For moments in every step, a 2.65 kg robot stands on this piece alone: 26 N, at worst near the toe.

Datum: the ankle's roll axis is y (back positive); x points outward, z up. The ankle servo lies above with its flat face at z −12, and M2 threads at (20, −10), (20, 10) and (55, 0) in x, y. It puts up to 2.3 N m into us. M2 × 8 screws come from below.

The foot's shell surrounds us. Its mouth runs from x −26 to 84 and y −73.6 to 66, with corner radii of 13 at the inner toe, 48 outer toe, 26 outer heel and 22 inner heel. Its toe edge bows forward, from y −72 beside the corners to −73.6 at x 13. Above the mouth its walls lean in: at z −13 by 2 mm on the inner side, and by about 4 mm at toe, heel and outer side. Its four bosses end at z 0, at x −5 and 42, y ±32, and take 2.2 × 9.5 tapping screws from below.

A rubber tread 1.5 mm thick is bonded underneath; the floor is at z −22. Expect dry classroom floors and 5,000 a year.

The floor and the tread fix the underside at z −20.5, and the servo sits at −12, so I have 8.5 mm of height. I use a plate 2.2 mm thick with ribs 5.5 mm high, six each way, that stop short of the servo.

The toe is the test. At the front servo screw, 10 mm ahead of the ankle, 26 N at the toe bends the plate with 26 × 62 = 1,610 N mm. Six ribs along the foot make that section about eight times stiffer than the bare plate, and the stress stays near 12 MPa. ABS is enough, and injection moulding gives plate, ribs and posts in one shot.

Three hollow posts meet the servo, with 3 mm under the screw heads. The servo's torque over their 35 mm span is 66 N. Four taller posts reach the shell's bosses at z 0. All heads sink into wells from below, clear of the tread. The rim stays 0.3 mm inside the shell.

The model, in CadQuery:

```python
"""Left sole plate."""

import math
import cadquery as cq

SOLE = 22  # ankle roll axis above the floor
WALL = 2
PLATE = 2.2  # thickness of the sole between its ribs
DRAFT = 1  # degrees
BORE_DRAFT = 0.6
CLEAR = 2.4
HEAD_ROOM = 4.6
TOWER = 8.4  # hollow post with a screw at its floor
SERVO_T = 24
FACE_HOLES = [(-10, -20), (10, -20), (0, -55)]  # M2 in both faces of the servo, in its own x and z, not the foot's
PAD_T = 1.5
FOOT_BOTTOM, FOOT_TOP = PAD_T - SOLE, 15
FOOT_ROWS = [(FOOT_BOTTOM, -28, 86, -75, 68, 15, 50, 28, 24), (-15, -27, 84, -73, 66, 15, 49, 27, 23), (-7, -24.5, 76.5, -68, 59, 14, 44, 24, 20),
             (5, -22, 71.5, -63, 52, 13, 41, 21, 17), (10, -21, 70, -57, 49, 13, 38, 20, 16), (14, -19, 66.5, -44, 46, 12, 33, 18, 14), (FOOT_TOP, -15, 61, -32, 42, 11, 26, 15, 11)]
FOOT_SCREWS = [(x, y) for x in (-5, 42) for y in (-32, 32)]
SOLE_RIBS_X, SOLE_RIBS_Y, SOLE_RIB_T, SOLE_RIB_H = (-5, 8, 20, 31, 42, 55), (-48, -32, -10, 10, 32, 48), 1.5, 5.5  # through the screw towers


def corners(points):
    """Each corner of a closed outline with the way back, the way on and its radius."""
    flat = [cq.Vector(x, y, 0) for x, y, _ in points]
    return [(here, flat[k - 1] - here, flat[(k + 1) % len(flat)] - here, points[k][2]) for k, here in enumerate(flat)]


def outline(points, level):
    """A closed wire through (x, y, corner radius) at a height."""
    every = corners(points)
    wanted = [r / math.tan(back.getAngle(on) / 2) for _, back, on, r in every]
    room = [min(1, (on.Length - 0.2) / max(wanted[k] + wanted[(k + 1) % len(every)], 0.01)) for k, (_, _, on, _) in enumerate(every)]
    lift = cq.Vector(0, 0, level)
    runs = []
    for k, (here, back, on, r) in enumerate(every):
        share, half = min(room[k - 1], room[k]), back.getAngle(on) / 2
        back, on = back.normalized(), on.normalized()
        run = [here + back * (wanted[k] * share), here + (back + on).normalized() * (r * share * (1 / math.sin(half) - 1)), here + on * (wanted[k] * share)]
        runs.append([p + lift for p in run])
    edges = []
    for run, following in zip(runs, runs[1:] + runs[:1]):
        edges.append(cq.Edge.makeThreePointArc(*run))
        edges.append(cq.Edge.makeLine(run[-1], following[0]))
    return cq.Wire.assembleEdges(edges)


def inset(points, by):
    """The convex, anticlockwise outline moved inward; outward if by is negative."""
    moved = []
    for here, back, on, r in corners(points):
        first, second = cq.Vector(back.y, -back.x, 0).normalized(), cq.Vector(-on.y, on.x, 0).normalized()
        there = here + (first + second) * (by / (1 + first.dot(second)))
        moved.append((there.x, there.y, max(r - by, 0.25)))
    return moved


def slope(length, draft=DRAFT):
    return abs(length) * math.tan(math.radians(draft))


def drafted(points, start, end, draft=DRAFT):
    """An outline extruded from start to end, narrowing by the draft."""
    return cq.Solid.makeLoft([outline(points, start), outline(inset(points, slope(end - start, draft)), end)], True)


def pegs(places, d, start, end, draft=BORE_DRAFT):
    """Round posts or holes, d across at start, narrowing by the draft toward end."""
    return cq.Workplane("XY", origin=(0, 0, start)).pushPoints(places).circle(d / 2).extrude(end - start, taper=draft)


def row_at(rows, z):
    """The sizes at height z, on curves that pass through the rows and never overshoot them."""
    steps = [b[0] - a[0] for a, b in zip(rows, rows[1:])]
    rates = [[(v - u) / h for u, v in zip(a, b)] for a, b, h in zip(rows, rows[1:], steps)]
    slopes = [rates[0], *([2 * p * q / (p + q) if p * q > 0 else 0 for p, q in zip(a, b)] for a, b in zip(rates, rates[1:])), rates[-1]]
    k = min(max(sum(z >= r[0] for r in rows) - 1, 0), len(steps) - 1)
    t, h = (z - rows[k][0]) / steps[k], steps[k]
    return [(1 + 2 * t) * (1 - t) ** 2 * a + t * (1 - t) ** 2 * h * p + t * t * (3 - 2 * t) * b + t * t * (t - 1) * h * q for a, b, p, q in zip(rows[k], rows[k + 1], slopes[k], slopes[k + 1])]


def foot_section(row, by=0):
    _, inner, outer, toe, heel, *radii = row
    plan = [(inner, toe + 2, radii[0]), (inner + 0.36 * (outer - inner), toe - 1, 150), (outer, toe + 4, radii[1]), (outer, heel, radii[2]), (inner, heel, radii[3])]
    return inset(plan, by)


SERVO_SEATS = [(-z, x) for x, z in FACE_HOLES]


def make_left_sole_plate():
    """Carries the ankle roll servo and closes the foot from below"""
    top, seat = FOOT_BOTTOM + PLATE, -SERVO_T / 2
    base = cq.Workplane("XY", origin=(0, 0, top - 1))
    ribs = (
        base.pushPoints([(25, y) for y in SOLE_RIBS_Y])
        .rect(160, SOLE_RIB_T)
        .extrude(SOLE_RIB_H + 1, taper=BORE_DRAFT)
        .union(
            base.pushPoints([(x, 0) for x in SOLE_RIBS_X])
            .rect(SOLE_RIB_T, 160)
            .extrude(SOLE_RIB_H + 1, taper=BORE_DRAFT)
        )
        .intersect(cq.Workplane(obj=drafted(foot_section(row_at(FOOT_ROWS, top + SOLE_RIB_H), WALL + 1.5), top - 1, seat)))
    )
    return (
        cq.Workplane(obj=drafted(foot_section(row_at(FOOT_ROWS, top), WALL + 0.3), FOOT_BOTTOM, top))
        .union(ribs)
        .union(pegs(SERVO_SEATS, TOWER, top - 1, seat))
        .union(pegs(FOOT_SCREWS, TOWER + 0.2, top - 1, 0))
        .cut(pegs(SERVO_SEATS, HEAD_ROOM + 0.2, FOOT_BOTTOM, seat - 3))
        .cut(pegs(FOOT_SCREWS, HEAD_ROOM + 0.5, FOOT_BOTTOM, -WALL))
        .cut(pegs(SERVO_SEATS, CLEAR, seat - 4, seat + 1, 0))
        .cut(pegs(FOOT_SCREWS, CLEAR, -3, 1, 0))
    )


result = make_left_sole_plate()
```
